Fixtures for robot welding bolt onto a turning frame of thin-walled tube. We need the piece that gives each long side of the frame its mounting face and threads.

The side is a tube 80 mm wide with 4 mm walls, 1,780 mm long over its end caps. Fixture screws are M10 at 100 mm pitch on the tube's centreline: 18 of them, the first 40 mm from the end. The tube already has an 11 mm hole under each. At both ends the matching pieces of the frame's short sides, also 80 mm wide, butt against the inner edge and must finish level with it.

Up to 800 kg hangs from the frame when it is upside down. Fixtures are changed often, so threads must survive it. The frame is welded and will not be flat. 300 a year.

An M10 thread in the tube's 4 mm wall would have fewer than three turns. A strip on top brings the thread to 10 mm, one full diameter, and it also supplies metal to machine once the welding has pulled the frame out of flat.

So this is plain S235 flat bar, 12 mm thick before milling, sawn to 1,780 mm, 80 mm wide like the tube, and stitch welded to it. Cut as one length, it has no joint along the row of fixture holes. A frame that the welds have pulled more than 2 mm out of flat is straightened first. The whole frame is then milled in one clamping, which takes up to 2 mm off, leaves the threads the 10 mm of the model and brings long and short strips to one plane, and the 18 threads are tapped after that, so their pitch owes nothing to the welds.

The threads go right through. With the tube's holes beneath, a screw that is too long passes into the tube and doesn't jam against its wall.

The model, in FreeCAD:

```python
"""Long strip."""

import FreeCAD as App
import Part
from FreeCAD import Vector

TUBE_W = 80
FRAME_L = 1780
STRIP_T, FIXTURE_PITCH, FIXTURE_THREAD = 10, 100, 10
LONG_HOLES = 18


def row(count, pitch):
    return [(k - (count - 1) / 2) * pitch for k in range(count)]


length = FRAME_L
holes = LONG_HOLES

strip = Part.makeBox(length, TUBE_W, STRIP_T, Vector(-length / 2, -TUBE_W / 2, 0))
strip = strip.cut([Part.makeCylinder(FIXTURE_THREAD / 2, STRIP_T, Vector(x, 0, 0))
                   for x in row(holes, FIXTURE_PITCH)])

result = strip
Part.show(result)
```
